A 550 g camera quadcopter stands on two loops; this is the left one. In mm: x left from the centre line, y aft from mid-body, z up from the ground.

- Hull undersides: z 84 (x 18 to 31, y −69 to −37) and z 89 (x 20 to 31, y 39 to 79); beside the rear one, inward of x 20, keel and belly box reach down to z 70
- A damper eye of the camera mount, 12.6 across at (18.8, −70.7), z 79.7 to 84, takes a corner of the front one
- 2 mm screws at (21.9, −45.4), (27.4, −65.8), (22.5, 44.7), (25, 69)
- Hinge springs, 3.7 inside, press down with 21 N, and 29 N while an arm folds, at (24.2, −56) and (24.2, 58.5), and must stay on the skid during fitting
- The camera head swings out to x 35 near y −58, z 28
- A 10 mm long brace clips round the ground bar: x 38.2 to 46, z 1.2 to 8, lower outer edge bevelled. It slides from y −33…−23 to −8…2 and clicks at both ends
- A strip antenna, 16 x 3.6, and its 0.8 lead go in the rear leg
- Lands at 1 m/s, perhaps on this skid alone
- 40,000 a year

A landing on this skid alone brings 0.55 × 1²/2 = 0.28 J, so the loop should be tough and able to give a little. PC-ABS does both, and also lets the antenna's signal through.

The loop is a channel with 1.3 mm walls, open toward the centre line. It is lighter than a solid bar and leaves a sheltered place for antenna and lead. Cross ribs tie its walls together, and one in the rear leg is slotted for the lead. The legs splay from about x 20 at the hull to 38.2 at the ground, which widens the stance and just clears the camera head.

Flanges 1.9 thick lie under the hull. Beneath each hinge spring a wedge deepens the flange to about 4, and a tapered spigot grips the end coil.

On the bar, two stops limit the brace, and beads 0.25 high give the click. Two soles, 13 long, keep the rest of the bar 1.2 off the ground.

CAD program (CadQuery, mm):

```python
"""Left skid."""

import math
import cadquery as cq

DRAFT = 1.0
LEAST_DRAFT = 0.6
SMALL, LARGE = 1.7, 2.0  # thread-forming screws
PASS = {1.6: 1.8, SMALL: 1.9, LARGE: 2.2}
SHOULDER_X = 31
HINGE_X = 24.2
ARM = {
    "front": dict(y=-56, z=89.5, way=-1),
    "rear": dict(y=58.5, z=94.5, way=1),
}
LEDGE_T = 5.5
COIL_GRIP = 0.08  # the spigot is so much wider than the spring's end coil inside, so that the spring stays on the skid
HINGE_SPRING = dict(wire=0.8, outer=5.3)
SKID = [(18.5, -40.5, 83.2, 9.5, 11, 0), (30.8, -45.4, 58, 8.6, 9.6, 7), (38.2, -54.6, 8, 7.8, 7.8, 6), (38.2, 54, 8, 7.8, 7.8, 6), (32.6, 47.4, 61.5, 8.4, 9.2, 7), (20.4, 39.3, 88.2, 8.8, 9.4, 0)]
SKID_W, SKID_WEB, SKID_BEVEL, SKID_WALL, BAR_H = SKID[2][4], 2.5, 3.2, 1.3, 6.8
FOOT_Y, FOOT_L, BAR_RIBS, LEG_RIBS = (-42.2, 40.2), 13, (-41.8, -1, 39.8), {"front": (30, 58), "rear": (30, 50)}
COAX_SLOT_Y = 51.3
FLANGE_T, FLANGE_BEVEL_X = 1.9, 27.2
SPRING_PAD = (13, 4.4)  # length and depth of the wedge that stiffens a flange under its hinge spring
FLANGE = {"front": [(18.4, -62.5), (23.8, -63.2), (24.9, -69, 1), (30.2, -69, 2), (30.4, -36.6, 2), (18.4, -36.6)], "rear": [(20.3, 38.8), (30.2, 38.8, 1), (30.2, 79, 3), (20.3, 79, 1)]}
FLANGE_SCREWS = {"front": [(21.9, -45.4), (27.4, -65.8)], "rear": [(22.5, 44.7), (25, 69)]}
BRACE_Y = (-33, -23)
BRACE_TRAVEL = 25
CLIP_T = 1
BEAD = (0.25, 0.9)


def slope(degrees):
    return math.tan(math.radians(degrees))


def bar_along_y(points, y0, y1):
    """Extrudes a polygon of (x, z) from y0 to y1."""
    return cq.Workplane("XZ", origin=(0, y0, 0)).polyline(points).close().extrude(y0 - y1)


def block(y, z, length, height, x0, x1, draft):
    """A block centred on (y, z), of the given size at x0, narrowing by the draft toward x1."""
    less = 2 * slope(draft) * (x1 - x0)
    return (
        cq.Workplane("YZ", origin=(x0, y, z))
        .rect(length, height)
        .workplane(offset=x1 - x0)
        .rect(length - less, height - less)
        .loft(ruled=True)
    )


def ledge_z(end):
    return ARM[end]["z"] - LEDGE_T


def hinge_place(end):
    return HINGE_X, ARM[end]["y"]


def skid_stations():
    """Runs of stations along the loop, straights and bends in turn: (point, outward direction, depth, width)."""
    points = [cq.Vector(*row[:3]) for row in SKID]
    outward = lambda way: cq.Vector(0, way.z, -way.y).normalized()
    depth = lambda point, deep: BAR_H + (deep - BAR_H) * min((point.z - SKID[2][2]) / 4, 1)
    runs, last = [], (points[0], cq.Vector(0, -1, 0), *SKID[0][3:5])
    for before, corner, after, row in zip(points, points[1:], points[2:], SKID[1:]):
        a, b = corner + (before - corner).normalized() * row[5], corner + (after - corner).normalized() * row[5]
        bend = []
        for t in (k / 6 for k in range(7)):
            point = a * (1 - t) ** 2 + corner * (2 * t * (1 - t)) + b * t**2
            bend.append((point, outward((corner - a) * (1 - t) + (b - corner) * t), depth(point, row[3]), row[4]))
        runs += [[last, bend[0]], bend]
        last = bend[-1]
    return runs + [[last, (points[-1], cq.Vector(0, 1, 0), *SKID[-1][3:5])]]


def channel_section(depth, width, inset=0):
    """The filled section (x from the open side, s across), or the room in it."""
    lean = slope(1.5)
    return [(-inset, inset - lean * inset), (width - inset, inset + lean * width), (width - inset, SKID_WEB - 0.1 * inset), (width - SKID_BEVEL - 0.6 * inset, depth - inset - lean * (width - SKID_BEVEL)), (-inset, depth - inset + lean * inset)]


def along_skid(section):
    """Lofts a section, given for each depth and width, round the loop."""
    loop = cq.Workplane("XY")
    for run in skid_stations():
        wires = [
            cq.Wire.makePolygon([point + cq.Vector(x, 0, 0) + out * s for x, s in section(*size)], close=True)
            for point, out, *size in run
        ]
        loop = loop.union(cq.Workplane(obj=cq.Solid.makeLoft(wires, len(run) == 2)))
    return loop


def channel(depth, width):
    outer, inner = channel_section(depth, width), channel_section(depth, width, SKID_WALL)
    return [*outer, (0, inner[4][1]), *inner[3:0:-1], (0, inner[0][1])]


def flange_under(end, x, in_channel):
    """The flange's underside is drafted toward the core in the channel, and toward the cavity beside it."""
    return ledge_z(end) - FLANGE_T + slope(LEAST_DRAFT) * (18 - x if in_channel else x - 18)


def flange_section(end, in_channel):
    return [*((x, flange_under(end, x, in_channel)) for x in (17, 33)), (33, ledge_z(end) + 1), (17, ledge_z(end) + 1)]


def flange_bevel():
    """Under the outer edge of the rear flange, as (x, z)."""
    return [(FLANGE_BEVEL_X, flange_under("rear", FLANGE_BEVEL_X, False)), (SHOULDER_X, ledge_z("rear") - 0.7)]


def skid_flange(end):
    top, (x, y), (length, depth) = ledge_z(end), hinge_place(end), SPRING_PAD
    inner, outer = FLANGE[end][0][0], max(p[0] for p in FLANGE[end])
    flange = (
        cq.Workplane("XY", origin=(0, 0, top - FLANGE_T))
        .polyline([p[:2] for p in FLANGE[end]])
        .close()
        .extrude(FLANGE_T)
    )
    for corner in FLANGE[end]:
        if len(corner) == 3:
            upright = cq.selectors.NearestToPointSelector((corner[0], corner[1], top - FLANGE_T / 2))
            flange = flange.edges(upright).fillet(corner[2])
    flange = flange.intersect(bar_along_y(flange_section(end, False), -100, 100))
    if end == "rear":
        flange = flange.cut(bar_along_y([*flange_bevel(), (SHOULDER_X, top - 3), (FLANGE_BEVEL_X, top - 3)], 0, 100))
    wedge = [(inner, top - 0.5), (inner, top - depth), (x, top - depth + 0.4), (outer - 0.4, top - 0.9), (outer - 0.4, top - 0.5)]
    flange = flange.union(
        bar_along_y(wedge, y - length, y + length).intersect(block(y, top, length, 20, inner, outer, DRAFT))
    )
    spigot = HINGE_SPRING["outer"] / 2 - HINGE_SPRING["wire"] + COIL_GRIP / 2
    return flange.union(
        cq.Workplane(obj=cq.Solid.makeCone(spigot, spigot - 2 * slope(3), 2, cq.Vector(x, y, top)))
    )


def make_ribs():
    x, bar = SKID[2][0], SKID[2][2]
    core = along_skid(lambda *size: [(max(a, 0.4), s) for a, s in channel_section(*size, SKID_WALL / 2)])
    ribs = cq.Workplane("XY")
    for y in BAR_RIBS:
        ribs = ribs.union(block(y, bar / 2, 1.2, bar, x, x + 9, -LEAST_DRAFT))
    for end, heights in LEG_RIBS.items():
        for z in heights:
            ribs = ribs.union(block(35 * ARM[end]["way"], z, 70, 1.3, 29, 46, -LEAST_DRAFT))
    ribs = ribs.cut(block(COAX_SLOT_Y, LEG_RIBS["rear"][1], 1.6, 3, 30, 38, LEAST_DRAFT))
    ribs = ribs.union(
        block((BAR_RIBS[0] + BAR_RIBS[-1]) / 2, 4.75, BAR_RIBS[-1] - BAR_RIBS[0], 1.1, x + 3.8, x + 9, -LEAST_DRAFT)
    )
    for end in ARM:
        ribs = ribs.union(bar_along_y(flange_section(end, True), 0, 70 * ARM[end]["way"]))
    return ribs.intersect(core)


def make_left_skid():
    x, bar = SKID[2][0], SKID[2][2]
    skid = along_skid(channel).union(make_ribs())
    sole = [(x + 0.2, 0), (x + SKID_W - 1, 0.08), (x + SKID_W - 0.5, bar - SKID_WEB - 0.4), (x + SKID_W - SKID_BEVEL - 0.4, bar - BAR_H + 0.6), (x + 0.2, bar - BAR_H + 0.6)]
    for y in FOOT_Y:
        skid = skid.union(
            bar_along_y(sole, y - FOOT_L, y + FOOT_L).intersect(block(y, 0, FOOT_L, 20, x, x + 9, 2))
        )
    # At each end of the brace's travel: a stop on the bar, and a bead on its web that the clip clicks over
    (high, ramp), web = BEAD, x + SKID_W
    for stop, start, way in ((BRACE_Y[0], BRACE_Y[1], 1), (BRACE_Y[1] + BRACE_TRAVEL, BRACE_Y[0] + BRACE_TRAVEL, -1)):
        skid = skid.union(
            block(stop - way * 1.05, bar + (CLIP_T - 0.5) / 2, 2, CLIP_T + 0.5, x, x + 3.3, LEAST_DRAFT)
        )
        bead = [(web - high, start - way * ramp), (web + high, start + way * ramp), (web + high, start + way * (ramp + 0.5)), (web - high, start + way * (3 * ramp + 0.5))]
        skid = skid.union(
            cq.Workplane("XY", origin=(0, 0, bar - SKID_WEB + 0.4)).polyline(bead).close().extrude(0.7)
        )
    for end in ARM:
        screws = (
            cq.Workplane("XY", origin=(0, 0, ledge_z(end) - FLANGE_T - 0.3))
            .pushPoints(FLANGE_SCREWS[end])
            .circle(PASS[LARGE] / 2)
            .extrude(FLANGE_T + 0.3)
        )
        skid = skid.union(skid_flange(end)).cut(screws)
    return skid


result = make_left_skid()
```
